This part carries a 100 A contact bridge between a cam and two fixed contacts. Depths are forwards from the rail's face with the contacts shut; sideways sizes are from the path's mid-plane.

- Channel: 8.0 mm to one side, 7.4 to the other, 8.8 high at the mid-plane and 8.6 at the sides. Stroke 4.5.
- Roller, 5.1 diameter and 2.2 wide, on a 2 × 8 mm spring pin at depth 32.8. The 2 mm cam passes round it, reaching 4.9 beyond its centre.
- Copper bridge, upright, 3 thick and 11 wide, with a 2 mm radius hollow 0.7 deep in each edge. Its rear face is at depth 12, and it must yield 1.2 against its spring; in the neutral, whose fixed contacts stand 0.5 taller, these are 12.5 and 1.7.
- Contact spring 5.6 mm outside, 6.9 long when shut, 6.4 in the neutral. Return spring 6 mm outside, 7.9 long, against a wall at depth 1.5.
- It pushes an indicator's feeler at depth 31, 7.4 below centre. The feeler is 2.4 thick, comes from the 8.0 side and ends 2.4 short of the mid-plane. The same part, turned over, serves the mirrored path.
- Up to 43 N, near arcs; 400,000 a year.

Everything lies on one line of thrust, so the slider is a ladder: clevis, spring pocket, bridge window and return-spring bore, one behind the other. It is moulded in flame-retardant PBT with 30% glass, for stiffness beside warm copper.

The body is 15 × 8.4 mm, which leaves 0.2 mm on every side in the channel, but only 0.12 above and below at the body's edges, where the channel's draft narrows it. The clevis has a 2.6 mm slot for the cam and 2.7 mm cheeks; at 43 N the pin presses on them with about 4 MPa.

The bridge slips in at the front of the window and drops between two rounded keys that fit its hollows. The spring then keeps it there. It can yield 2.4 mm before it leaves the keys; the neutral needs 1.7. The return spring sits in a closed bore, shielded from the arcs. A finger stands on both the upper and the lower side, so the part works either way up.

The part in CadQuery (millimetres):

```python
"""Slider. Drawn with the contacts shut: x = 0 on the path's mid-plane, y = 0 on the rail's face with depths negative, z = 0 at mid-height. The bridge enters at the front of the window, and drops between two keys"""

import math

import cadquery as cq

MODULE = 17.8
SEAM = MODULE / 2
WALL = 1.5
PARTITION = 1.8
DRAFT = 0.6
FIT, PLAY, SLACK = 0.12, 0.2, 0.3  # clearances of pieces that are laid in, of pieces that move, and beside the cam and inside the contact spring
AXIS_Y = -52.3
GAP = 3.3
WIPE = 1 + PLAY  # the overtravel, and the play that the springs take up in the cam's drive and the roller
STROKE = GAP + WIPE
CAM_R = 15
CAM_T = 2
PIN_D = 2
PIN_L = 8
PIN_Y = AXIS_Y + CAM_R + STROKE
COPPER_T = 3
CONTACT_Y = -10
TIP_T = 1
BRIDGE_W = 11
WAIST = 0.7
WAIST_R = 2
BRIDGE_Y = CONTACT_Y - 2 * TIP_T
SLIDER_T, FINGER_Y, SLIDER_FRONT, SLIDER_REAR, LEDGE_T, KEY_L, SPARE = 8.4, -31, -23.4, -2, 1.4, 2.4, 0.5
SLIDER_IN, SLIDER_OUT = PARTITION / 2 + PLAY - SEAM, SEAM - WALL - PLAY
CONTACT_SPRING = {"wire": 0.8, "outer": 5.6, "active_coils": 3.5, "free_length": 9.3}
RETURN_SPRING = {"wire": 0.6, "outer": 6, "active_coils": 8, "free_length": 19.8}
CONTACT_SEAT, RETURN_SEAT = SLIDER_FRONT + WALL, BRIDGE_Y + WIPE + LEDGE_T
FEELER_Z = -7.4


def tapered(u0, u1, v0, v1, depth):
    """A block between its limits, rising from z = 0 and narrowing by the mould's draft."""
    return (
        cq.Workplane("XY", origin=((u0 + u1) / 2, (v0 + v1) / 2, 0))
        .rect(u1 - u0, v1 - v0)
        .extrude(depth, taper=DRAFT)
    )


def opening(u0, u1, v0, v1):
    """The cutter of an opening with these limits at z = 0, widening upwards by the draft."""
    grow = SLIDER_T * math.tan(math.radians(DRAFT))
    wide = tapered(u0 - grow, u1 + grow, v0 - grow, v1 + grow, SLIDER_T)
    return wide.translate((0, 0, -SLIDER_T)).mirror("XY")


def cone(radius, y, length, way):
    """A round piece along y, narrowing by the draft."""
    tip = radius - length * math.tan(math.radians(DRAFT))
    return cq.Workplane(
        obj=cq.Solid.makeCone(radius, tip, length, cq.Vector(0, y, 0), cq.Vector(0, way, 0))
    )


def pip(spring, y, length):
    """Centres a spring that lies along y."""
    return cone(spring["outer"] / 2 - spring["wire"] - SLACK, y, length, 1)


WAIST_CENTRES = [(side * (BRIDGE_W / 2 - WAIST + WAIST_R), 0) for side in (1, -1)]

pocket, window, head = CONTACT_SPRING["outer"] / 2 + PLAY, BRIDGE_W / 2 + PLAY, PIN_L / 2
key_front = BRIDGE_Y + WIPE - KEY_L
window_front = key_front - COPPER_T - SPARE

# upper half of the ladder, with a cheek on each side of the cam
cheek_in, cheek_rear = CAM_T / 2 + SLACK, SLIDER_FRONT + WALL / 2
half = (
    tapered(SLIDER_IN, SLIDER_OUT, SLIDER_FRONT, SLIDER_REAR, SLIDER_T / 2)
    .union(tapered(-head, -cheek_in, PIN_Y - 3, cheek_rear, SLIDER_T / 2))
    .union(tapered(cheek_in, head, PIN_Y - 3, cheek_rear, SLIDER_T / 2))
    .cut(opening(-pocket, pocket, CONTACT_SEAT, BRIDGE_Y))
    .cut(opening(-window, window, window_front, BRIDGE_Y + WIPE))
    .cut(opening(pocket + 1.4, SLIDER_OUT - 1.4, CONTACT_SEAT, window_front - WALL))
    .cut(opening(SLIDER_IN + WALL, -pocket - WALL, RETURN_SEAT + 1, SLIDER_REAR - WALL))
    .cut(opening(SLIDER_IN + WALL, -pocket - WALL, CONTACT_SEAT, window_front - WALL))
)

# pushes the indicator's feeler
finger = tapered(-head, 2 - head, FINGER_Y - WALL, FINGER_Y, WALL - FEELER_Z)
half = half.union(finger)
slider = half.union(half.mirror("XY"))

key_plane = cq.Workplane("XZ", origin=(0, key_front, 0))
keys = (
    key_plane.pushPoints(WAIST_CENTRES)
    .circle(WAIST_R - FIT)
    .extrude(key_front - RETURN_SEAT)
    .intersect(key_plane.rect(2 * window + 1, SLIDER_T).extrude(key_front - RETURN_SEAT))
)
slider = slider.union(keys).union(pip(CONTACT_SPRING, CONTACT_SEAT - PLAY, 1))

# shields the return spring from the arcs
bore = cone(RETURN_SPRING["outer"] / 2 + PLAY, SLIDER_REAR, SLIDER_REAR - RETURN_SEAT, -1)
slider = slider.cut(bore)

pin_hole = cq.Workplane("YZ").center(PIN_Y, 0).circle(PIN_D / 2).extrude(PIN_L, both=True)
slider = slider.cut(pin_hole)

result = slider
```
